A hand crank is wanted for a jeweller's bench rolling mill, 2,000 a year.

- Datum: the shaft's axis, and the face where the crank's hub begins. A gear cover lies 2.5 mm behind that face.
- The shaft ends in a 9.97 mm square, 20.3 mm long from the datum. An M5 screw with a 15 mm washer goes into its end.
- The grip turns on a steel spindle with an M8 thread 14 mm long, behind a collar 16 mm across and 3 mm thick. The collar must take the spindle's bending.
- Turning the mill takes 16 N m at the shaft, with no more than 100 N at the hand.
- A user may lean on the grip with 150 N when the mill is jammed.
- Nothing may sweep outside a radius of 250 mm.
- It is handled daily, so it needs smooth edges and a finish that resists rust.

16 N m at 100 N needs a throw of at least 160 mm. I take 215 mm, which brings the hand force to 74 N and leaves some reserve for poorly oiled bearings. The 24 mm boss at the tip then sweeps 227 mm.

The arm swells into a hub at one end and a boss at the other, which suits a casting. Ductile iron won't snap when the mill jams or is dropped. The mould parts on one flat plane through the arm, with 1.5° of draft, and 2 mm of stock is left on the hub's faces and the boss.

Near the hub the arm is 26 mm wide and about 16 thick: 150 N × 175 mm over 1,800 mm³ is about 15 MPa. It tapers to 24 by 10 mm.

The hub is 20.5 mm long, 0.2 more than the square, so the washer clamps it. The square is broached. The boss has a 16.5 mm recess, 3 mm deep, for the collar, and 14.5 mm of M8 thread behind it.

The arm's edges are rounded by 1.2 mm. Left alone, the boss's faced rim, right beside the fingers, would be sharp, and so would the outer edges of the hub, its rib and its lug. All of these are rounded by 1 mm. The boss has room for it: of the 3.75 mm of face around the recess, 2.75 mm stays flat.

The rib and the lug begin 2 mm behind the hub's inner face. That face is then round, like the boss's, and a corner-rounding cutter can follow both rims. The seat under the washer stands only 1 mm proud, with a blunt rim that is deburred.

The crank is painted against rust. The square, the hub's two faces, the recess and the thread are masked, and the hub's bare faces are oiled when it is fitted.

The model, in CadQuery:

```python
"""Crank."""

from math import degrees, sqrt
import cadquery as cq

CRANK_SQUARE = 10
THROW = 215
HUB_D, HUB_W, WEB_D, WEB_X = 38, 20.5, 44, (14.5, 19.5)
ARM_W, ARM_BEND, ARM_X, TIP_X = 26, 40, 31, (21.5, 31.5)
RIB_W, LUG_W, LUG_R, SEAT_D = 20, 12, 23.5, 17
BOSS_D, BOSS_X = 24, 39
DRAFT, CAST_STOCK, ARM_R, BLEND_R = 1.5, 2, 1.2, 3.5
SPINDLE_THREAD = 8
SPINDLE_COLLAR_H = 3
SPINDLE_SEAT_D = 16.5
EDGE_R, SET_BACK = 1, 2  # rounds the hub, rib, lug and boss; the rib and the lug begin behind the hub's face, which leaves its rim round


def outline(*corners):
    """A corner is (u, v), or (u, v, radius)."""
    points = [corner[:2] for corner in corners]
    sketch = cq.Sketch().polygon(points + points[:1])
    for u, v, radius in (corner for corner in corners if len(corner) == 3):
        sketch = sketch.vertices(cq.selectors.NearestToPointSelector((u, v, 0))).fillet(radius).reset()
    return sketch


def is_corner(part, edge):
    first, second = (face.normalAt(edge.positionAt(0.5)) for face in part.faces().vals()
                     if any(edge.isSame(other) for other in face.Edges()))
    return degrees(first.getAngle(second)) > 30


def crank_casting():
    """The arm points to +z. The mould parts at y = 0; the hub's two faces and the grip's boss carry stock."""
    def drafted(*side_view):
        return cq.Workplane("XZ").placeSketch(outline(*side_view)).extrude(WEB_D / 2 + 1, both=True, taper=DRAFT)

    def end_view():
        return cq.Workplane("YZ", origin=(-2 * CAST_STOCK, 0, 0))

    def disc(d, z):
        return end_view().center(0, z).circle(d / 2).extrude(2 * BOSS_X)

    def hull(lower, upper):
        """Wraps two discs (diameter, z), the lower one first."""
        (d1, z1), (d2, z2) = lower, upper
        lean = (d1 - d2) / 2 / (z2 - z1)
        (y1, h1), (y2, h2) = ((d / 2 * sqrt(1 - lean**2), z + d / 2 * lean) for d, z in (lower, upper))
        return (
            end_view()
            .moveTo(y1, h1)
            .lineTo(y2, h2)
            .threePointArc((0, z2 + d2 / 2), (-y2, h2))
            .lineTo(-y1, h1)
            .threePointArc((0, z1 - d1 / 2), (y1, h1))
            .close()
            .extrude(2 * BOSS_X)
        )

    low, high, (web_in, web_out), (tip_in, tip_out) = -WEB_D, THROW + BOSS_D, WEB_X, TIP_X
    arm = drafted((web_in, low), (web_out, low), (web_out, HUB_D / 2, 12), (ARM_X, ARM_BEND, 25), (tip_out, high),
                  (tip_in, high), (tip_in, THROW - BOSS_D / 2, 200), (web_in, ARM_BEND, 200))
    hub = drafted((-CAST_STOCK, low), (web_out - 2, low), (web_out - 2, ARM_BEND), (-CAST_STOCK, ARM_BEND))
    rib = drafted((SET_BACK, low), (web_out - 2, low), (web_out - 2, ARM_BEND), (SET_BACK, HUB_D / 4))
    lug = drafted((SET_BACK, -LUG_R, BLEND_R), (web_in + 1, -LUG_R, BLEND_R), (web_in + 1, 0), (SET_BACK, 0))
    seat = drafted((web_in + 2, low), (HUB_W + CAST_STOCK, low), (HUB_W + CAST_STOCK, ARM_BEND), (web_in + 2, ARM_BEND))
    boss = drafted((tip_in + 3, 0), (BOSS_X + CAST_STOCK, 0), (BOSS_X + CAST_STOCK, high), (tip_in + 3, high))
    blend = (
        cq.Workplane("XZ", origin=(0, 0, THROW))
        .placeSketch(outline((tip_in + 3, 0), (tip_in + 3, BOSS_D / 2 + 4), (tip_out - 0.5, BOSS_D / 2 + 4),
                             (tip_out - 0.5, BOSS_D / 2 - 0.1, BLEND_R), (BOSS_X, BOSS_D / 2 - 0.1), (BOSS_X, 0)))
        .revolve(360, (0, 0, 0), (1, 0, 0))
    )

    arm_view = (
        hull((WEB_D, 0), (ARM_W, ARM_BEND))
        .union(hull((ARM_W, ARM_BEND), (BOSS_D, THROW)))
        .edges("|X")
        .filter(lambda e: ARM_BEND < e.Center().z < ARM_BEND + ARM_W / 4)
        .fillet(60)
    )
    arm = arm.intersect(arm_view)
    casting = arm.edges().filter(lambda e: is_corner(arm, e)).fillet(ARM_R)
    casting = casting.union(hub.intersect(disc(HUB_D, 0)))
    rib = rib.intersect(hull((HUB_D - 4, 0), (RIB_W, ARM_BEND)))
    slopes = rib.edges().filter(lambda e: SET_BACK + 1 < e.Center().x < web_in and is_corner(rib, e))
    casting = casting.union(slopes.fillet(EDGE_R))
    lug = lug.intersect(hull((LUG_W, low), (LUG_W, 0)))
    # the rounding runs on around the lug's corners
    casting = casting.union(lug.faces("|Y").edges("<Z").fillet(EDGE_R))
    casting = casting.union(seat.intersect(disc(SEAT_D, 0)))
    # the seat's foot on the web
    reach = SEAT_D / 2 + 1
    casting = casting.edges(
        cq.selectors.BoxSelector((web_out - 1, -reach, -reach), (web_out + 1, reach, reach), boundingbox=True)
    ).fillet(2)
    casting = casting.union(boss.intersect(disc(BOSS_D, THROW)))
    return casting.union(blend.intersect(hull((BOSS_D - 2, THROW - BOSS_D), (BOSS_D - 2, THROW))))


crank = (
    crank_casting()
    .intersect(cq.Workplane("YZ").rect(2 * WEB_D, 4 * THROW).extrude(BOSS_X))
    .faces("<X or >X").edges().fillet(EDGE_R)  # the faced rims of the hub and the boss
    .cut(cq.Workplane("YZ", origin=(HUB_W, 0, 0)).circle(SEAT_D / 2 + 1).extrude(2 * CAST_STOCK))
    .cut(cq.Workplane("YZ").rect(CRANK_SQUARE, CRANK_SQUARE).extrude(BOSS_X))
    .copyWorkplane(cq.Workplane("YZ", origin=(BOSS_X, 0, THROW)))
    .cboreHole(SPINDLE_THREAD, SPINDLE_SEAT_D, SPINDLE_COLLAR_H)
)

result = crank
```
